Under the lead screw of a recliner drive the track needs a closed underside that guides the slider and keeps fingers and fabric off the thread. From the screw's axis, a rail of 31 mm width ends at y 4 above it and a slot at least 6 mm high must stay open for the slider's webs, whose undersides are at y 0.6; the slider's nut sleeve has a radius of 9.4 mm, and its passage is 31.4 mm wide with its floor at y −11.7. Both end fittings seat 440 mm apart, take the track's ends in sockets with 0.15 mm play and lower corners of 3.15 mm radius, enter the slot with ribs that reach down to y −2.85, and are held by 4.2 mm tapping screws at (±11.4, −7.2); the piece sees only light guiding forces indoors, and the yearly need is 100,000.

With so little load, the sleeve and the screws set this section. It is extruded in 6063, sawn to 440 mm and anodised, which gives a smooth running face for the slider.

The channel is 31 mm wide and 8.5 mm high, from y −11.5 to −3. That leaves a 7 mm slot to the rail and 0.2 mm to the slider's floor. The floor is 1.4 mm thick and passes 0.7 mm under the nut sleeve. The side walls are 1.6 mm.

Each lower corner is filled out round a 3.4 mm port, in which the end screws cut their own thread. The ports open upwards through 1.7 mm slits, so the profile stays free of closed hollows. The lower outside corners have a 3 mm radius, and the upper edges are rounded by 0.4 mm where the webs pass.

CAD program (FreeCAD, mm):

```python
"""Lower channel."""

import math

import FreeCAD as App
import Part
from FreeCAD import Vector

FREE_TRACK = 420
TRACK_W, TRACK_R, TRACK_WALL = 31, 3, 1.6
CHANNEL_TOP, CHANNEL_BOTTOM, CHANNEL_FLOOR = -3, -11.5, 1.4
PORT_D = 3.4
CHANNEL_RING = 6
PORT_SLIT = 1.7
CHANNEL_PORT = (11.4, -7.2)
LIP_X = 9.7
COLLAR_DEPTH = 14
CAP_DEPTH = 6
TRACK_X = -FREE_TRACK - CAP_DEPTH
TRACK_L = COLLAR_DEPTH - TRACK_X


def polar(x, y, radius, angle):
    """The point at that angle on a circle about (x, y)."""
    a = math.radians(angle)
    return (x + radius * math.cos(a), y + radius * math.sin(a))


def channel_section():
    half, inner, floor = TRACK_W / 2, TRACK_W / 2 - TRACK_WALL, CHANNEL_BOTTOM + CHANNEL_FLOOR
    port_x, port_y = CHANNEL_PORT
    ring, port, slit = CHANNEL_RING / 2, PORT_D / 2, PORT_SLIT / 2
    lip = LIP_X - 0.4
    r = 0.4
    opens = 100
    a = math.radians(opens)

    def slit_point(along, across):
        """A point in the port's frame, with the slit along its first axis."""
        return (port_x + along * math.cos(a) - across * math.sin(a),
                port_y + along * math.sin(a) + across * math.cos(a))

    lip_top = (lip, port_y - math.sqrt(ring**2 - (port_x - lip)**2))
    port_along = math.sqrt(port**2 - slit**2)
    slit_outer = slit_point(math.sqrt(ring**2 - slit**2), slit)
    slit_inner = slit_point(port_along, slit)
    wall_inner = slit_point(port_along, -slit)
    wall_outer = slit_point((ring + slit * math.cos(a)) / math.sin(a), -slit)

    # One side of the section, from the floor round to the underside:
    # two points make a line, three an arc
    outline = [
        ((lip - r, floor), polar(lip - r, floor + r, r, -45), (lip, floor + r)),
        ((lip, floor + r), lip_top),
        (lip_top, (port_x - ring, port_y), slit_outer),
        (slit_outer, slit_inner),
        (slit_inner, polar(port_x, port_y, port, opens + 180), wall_inner),
        (wall_inner, wall_outer),
        (wall_outer, (inner, port_y + ring)),
        ((inner, port_y + ring), (inner, CHANNEL_TOP - r)),
        ((inner, CHANNEL_TOP - r), polar(inner + r, CHANNEL_TOP - r, r, 135), (inner + r, CHANNEL_TOP)),
        ((inner + r, CHANNEL_TOP), (half - r, CHANNEL_TOP)),
        ((half - r, CHANNEL_TOP), polar(half - r, CHANNEL_TOP - r, r, 45), (half, CHANNEL_TOP - r)),
        ((half, CHANNEL_TOP - r), (half, CHANNEL_BOTTOM + TRACK_R)),
        ((half, CHANNEL_BOTTOM + TRACK_R),
         polar(half - TRACK_R, CHANNEL_BOTTOM + TRACK_R, TRACK_R, -45),
         (half - TRACK_R, CHANNEL_BOTTOM)),
    ]

    edges = [
        Part.makeLine(Vector(-lip + r, floor, 0), Vector(lip - r, floor, 0)),
        Part.makeLine(Vector(-half + TRACK_R, CHANNEL_BOTTOM, 0), Vector(half - TRACK_R, CHANNEL_BOTTOM, 0)),
    ]
    for side in (1, -1):
        for piece in outline:
            points = [Vector(side * x, y, 0) for x, y in piece]
            curve = Part.Arc(*points) if len(points) == 3 else Part.LineSegment(*points)
            edges.append(curve.toShape())
    return Part.Face(Part.Wire(Part.sortEdges(edges)[0]))


channel = channel_section().extrude(Vector(0, 0, TRACK_L))

result = channel
Part.show(result)
```
